- Top cover of a filter canister's ABS inlet shell; carries the release button.
- Datum: the button's axis, at the shell's top face; y rearward, z up.
- Four shell ribs carry it, at x ±56 and ±108. Their tops rise from z -5 at y -23 to z 7.5 at y 23.
- Button: 42 mm across, with a flange 45.4 mm across whose top rests at z 8.5. A tongue 22 mm wide runs forward to a 3 x 32 mm pin at y -25, z 5.5, on which the button tilts 3 degrees.
- Two ribs of the robot's lid hold the canister down at x ±30; their undersides rise from z 0.7 at y -12 to z 5.0 at y 4.
- Thumb force 6 N; the catch pulls the pin with 3 N.
- Room: x ±130, y -38 to 27; the lid's latch, pushed in, comes to y -38.8.
- 20,000 a year.

ABS lets the cap be welded to the shell's ribs. Its plate follows their slope and is 2.5 mm thick, measured upright (2.4 mm square to its face), which leaves 0.2 mm under the lid's ribs: the canister is held down, but the lid still closes.

Round the button the plate rises into a ring, about 51 mm across. The opening is 43.2 mm, so the button has 0.6 mm all round while its 45.4 mm flange can't pass. The ring's underside at z 8.5 is the button's upper stop.

In front the ring runs out into a raised tongue, slotted for the button's own tongue, which covers the pivot. Beside the slot two cheeks, 2.4 mm thick and 23.2 mm apart, hold the pin; one long pin in the mould, from the left, forms their holes and the one in the tongue's left wall in line. With 6 N of thumb force the cheeks are lightly loaded. A bead along the rear edge stiffens the plate between the ribs, but the button's opening cuts it at the middle. There only a bar 1.4 mm wide and 2.5 mm high closes the ring, the cap's weakest spot. The button's spring pushes up on it with less than the thumb's 6 N; over the 16 mm where the bar is slimmest, even 6 N makes only 6 x 16 / 4 = 24 N mm, or 16 MPa, and ABS bears about 40.

The model, in FreeCAD:

```python
"""Canister cap. The brief's datum lies at y -68, z 222 here."""

import math
import FreeCAD as App
import Part
from FreeCAD import Vector

DRAFT = 0.7  # degrees, on the ring, its tongue and the cheeks
CAN_WALL = 2.5
CAP = [(-91, 219.5), (-45, 232)]  # y, z of its top
CAP_X = 115
BUTTON_Y = -68
BUTTON_D = 42
BUTTON_Z = (225.5, 237)
BUTTON_TONGUE = (11, -96.6, 224)  # half width, front edge and underside
BUTTON_PIVOT = (-93, 227.5)
BUTTON_SLIT = 0.6


def slope(degrees=DRAFT):
    return math.tan(math.radians(degrees))


def both_sides(half):
    """A symmetric outline from its half at +x; points on the middle line stand once."""
    return [*half, *[(-p[0], *p[1:]) for p in reversed(half) if p[0]]]


def oblong(x0, x1, y0, y1):
    return [(x0, y0), (x1, y0), (x1, y1), (x0, y1)]


def grown(points, by):
    """A polygon with every side moved outward; a corner's radius, its third figure, goes with it."""
    ring = [Vector(p[0], p[1], 0) for p in points]
    turn = math.copysign(1, sum(a.cross(b).z for a, b in zip(ring, ring[1:] + ring[:1])))
    out = []
    for p, before, here, after in zip(points, ring[-1:] + ring, ring, ring[1:] + ring[:1]):
        a, b = (here - before).normalize(), (after - here).normalize()
        moved = here + Vector(a.y + b.y, -a.x - b.x, 0) * (turn * by / (1 + a.dot(b)))
        out.append((moved.x, moved.y, *[max(r + by * turn * math.copysign(1, a.cross(b).z), 0.3) for r in p[2:] if r]))
    return out


def outline(points):
    """A closed wire through (x, y) or (x, y, corner radius)."""
    ring, corners = [Vector(p[0], p[1], 0) for p in points], []
    for p, before, here, after in zip(points, ring[-1:] + ring, ring, ring[1:] + ring[:1]):
        r, a, b = p[2] if len(p) > 2 else 0, (before - here).normalize(), (after - here).normalize()
        half = math.acos(max(a.dot(b), -1)) / 2
        if r and half < 1.56:
            r = min(r, 0.47 * min((before - here).Length, (after - here).Length) * math.tan(half))
            corners.append((here + a * (r / math.tan(half)), here + (a + b).normalize() * (r / math.sin(half) - r), here + b * (r / math.tan(half))))
        else:
            corners.append((here,))
    edges = []
    for corner, following in zip(corners, corners[1:] + corners[:1]):
        if len(corner) > 1:
            edges.append(Part.Arc(*corner).toShape())
        edges.append(Part.LineSegment(corner[-1], following[0]).toShape())
    return Part.Wire(edges)


def rounded(points, radius):
    return [(p[0], p[1], p[2] if len(p) > 2 else radius) for p in points]


def prism(points, start, end, draft=0):
    """The outline drawn from z start to end, leaning inward by draft (outward, if negative)."""
    foot = outline(points).translated(Vector(0, 0, start))
    if not draft:
        return Part.Face(foot).extrude(Vector(0, 0, end - start))
    head = outline(grown(points, -abs(end - start) * slope(draft))).translated(Vector(0, 0, end))
    return Part.makeLoft([foot, head], True, True)


def side_prism(points, x0, x1):
    """An outline in y, z, drawn along +x."""
    ring = [Vector(x0, y, z) for y, z in points]
    return Part.Face(Part.makePolygon(ring + ring[:1])).extrude(Vector(x1 - x0, 0, 0))


def post(at, d, start, end, draft=0):
    """A round boss or hole of diameter d at start, which narrows by draft toward end."""
    high = end - start
    base = Vector(at[0], at[1], start)
    if draft:
        return Part.makeCone(d / 2, d / 2 - high * slope(draft), high, base)
    return Part.makeCylinder(d / 2, high, base)


def slab(x0, x1, y0, y1, z0, z1):
    return Part.makeBox(x1 - x0, y1 - y0, z1 - z0, Vector(x0, y0, z0))


def cap_underside(y):
    (y0, z0), (y1, z1) = CAP
    return z0 - CAN_WALL + (z1 - z0) * (y - y0) / (y1 - y0)


def button_house(inset=0):
    """The raised ring round the button, with its tongue."""
    r = BUTTON_D / 2 + 5 - inset
    tongue = prism(grown(rounded(both_sides([(20, BUTTON_Y), (18.5, -100)]), 10), -inset), 200, 236, DRAFT)
    top = [(-104, 200), (-104, 221 - inset), (-93, BUTTON_Z[1] - 4 - inset), (CAP[1][0] + 10, BUTTON_Z[1] - 4 - inset), (CAP[1][0] + 10, 200)]
    ring = post((0, BUTTON_Y), 2 * r, 200, 236, DRAFT)
    return ring.fuse(tongue).removeSplitter().common(side_prism(top, -40, 40))


def under_cap(more=0):
    return side_prism([(y, cap_underside(y) + more) for y in (-110, -30)] + [(-30, 190), (-110, 190)], -130, 130)


BUTTON_PIN = (3, 32, 14)  # diameter, length, x of its tip


def button_pin_hole():
    d, _, tip = BUTTON_PIN
    return Part.makeCylinder(d / 2, tip + 0.2 + 200, Vector(tip + 0.2, *BUTTON_PIVOT), Vector(-1, 0, 0))


(y0, z0), (y1, z1) = CAP
cap = prism([(-CAP_X, y0, 6), (CAP_X, y0, 6), (CAP_X + 1, y1, 2), (-CAP_X - 1, y1, 2)], 200, 240).common(under_cap(CAN_WALL))
bead = side_prism([(y1 - 11, cap_underside(y1 - 11) + 2), (y1 - 8, z1 - 0.4), (y1 - 2, z1 + 1), (y1 - 1, z1 - 1)], -CAP_X + 2, CAP_X - 2)  # bead along the rear edge
cap = cap.fuse(bead).removeSplitter()
cap = cap.fuse(button_house().common(slab(-50, 50, -110, y1, 190, 250))).removeSplitter()
cap = cap.cut(under_cap()).cut(button_house(CAN_WALL)).removeSplitter()

half, front, low = BUTTON_TONGUE
slot = half + BUTTON_SLIT
for s in (1, -1):  # cheeks for the button's pin
    cheek = prism(oblong(s * slot, s * (slot + 2.4), front - 3, BUTTON_PIVOT[0] + 3.3), BUTTON_Z[1] - 5, low, DRAFT)
    cap = cap.fuse(cheek.common(button_house(1)))
cap = cap.removeSplitter()

cap = cap.cut(post((0, BUTTON_Y), BUTTON_D + 2 * BUTTON_SLIT, 200, 240))
cap = cap.cut(slab(-slot, slot, front - BUTTON_SLIT, BUTTON_Y, low, 240))
cap = cap.cut(button_pin_hole())

result = cap.removeSplitter()
Part.show(result)
```
